This is the hollow needle of a liquid chromatograph's autosampler. It pierces vial caps, draws the sample, then seals in a PEEK seat while liquid at 400 bar flows through it.

Heights from the tip: the steel union that holds the needle has its lower flat at 46.6 mm, and inside it a 1.3 mm channel crosses at 50.5 mm, into which the needle must open. The seat has a 60° cone above a 0.5 mm passage. A lock presses the needle down with 70 N. On the way it slides through a hold-down foot whose hole narrows to 1.9 mm, and it dips 31 mm into a wash well 3.5 mm wide. Solvents are water, methanol, acetonitrile and THF. Dead volume should be small. We use 2,000 a year, plus spares.

Buckling sets the outside. For a tube of 1.2 × 0.3 mm, about 50 mm long, fixed at the top and held by the cone below, it takes π² × 193,000 × 0.101 / (0.7 × 50)² = 157 N. That is twice the lock's 70 N; at 1.0 mm only 76 N would be left. And 1.2 mm still slides through the 1.9 mm hole of the foot.

The 0.3 mm bore holds just 3.5 µl. With such a thick wall, 40 MPa inside causes about 45 MPa of stress.

Drawn capillary in 316 has both diameters already and resists the solvents. It is cut to 49.9 mm, so the upper end just opens into the union's channel.

The tip is ground to a 60° cone that ends in a flat of 0.6 mm. It matches the seat and centres itself, and the flat is wider than the 0.5 mm passage, so the seal closes round it.

The part in build123d (millimetres):

```python
"""Needle. z = 0 is its tip, ground to seal in the seat; the other end is laser welded into the union."""

import math
from build123d import *

ARM_Z = (141, 151)
NEEDLE_D, NEEDLE_BORE, NEEDLE_TIP, NEEDLE_LAND = 1.2, 0.3, 86.5, 0.6  # buckles at 157 N in its seat
UNION_AF = 7.94
UNION_Z = ARM_Z[0] - UNION_AF / 2
CONES = {"cone": 90, "seal": 60, "taper": 40}  # a countersink, the needle in its seat, a ferrule in its port
SLOPES = {kind: 1 / math.tan(math.radians(angle / 2)) for kind, angle in CONES.items()}


def point(axis, level, u, v):
    return {"X": (level, u, v), "Y": (u, level, v), "Z": (u, v, level)}[axis]


def corners(outline):
    """Each corner with its radius, the directions in and out, and the angle that it turns to the left."""
    spots = [Vector(*c[:2]) for c in outline]
    for k, c in enumerate(outline):
        a, b = (spots[k] - spots[k - 1]).normalized(), (spots[(k + 1) % len(spots)] - spots[k]).normalized()
        yield spots[k], c[2] if len(c) > 2 else 0, a, b, math.atan2(a.cross(b).Z, a.dot(b))


def face(axis, level, outline):
    at, runs = lambda p: point(axis, level, p.X, p.Y), []
    for p, r, a, b, turn in corners(outline):
        reach = r * math.tan(abs(turn) / 2)
        runs.append((p - a * reach, p + (b - a).normalized() * r * (1 / math.cos(turn / 2) - 1) if r else None, p + b * reach))
    edges = []
    for (start, middle, end), (onward, _, _) in zip(runs, runs[1:] + runs[:1]):
        if middle is not None:
            edges.append(Edge.make_three_point_arc(at(start), at(middle), at(end)))
        if (onward - end).length > 1e-6:
            edges.append(Edge.make_line(at(end), at(onward)))
    return Face(Wire(edges))


def turned(profile, inner=None):
    """A profile of (radius, z), from the lower end to the upper, revolved about Z."""
    closed = profile + (inner[::-1] if inner else [(0, profile[-1][1]), (0, profile[0][1])])
    revolve(face("Y", 0, closed), Axis.Z)


NEEDLE_L = UNION_Z - 0.6 - NEEDLE_TIP
NEEDLE_TAPER = [(NEEDLE_LAND / 2, 0), (NEEDLE_D / 2, (NEEDLE_D - NEEDLE_LAND) / 2 * SLOPES["seal"])]

with BuildPart() as needle:
    turned([*NEEDLE_TAPER, (NEEDLE_D / 2, NEEDLE_L)], [(NEEDLE_BORE / 2, 0), (NEEDLE_BORE / 2, NEEDLE_L)])

result = needle.part
```
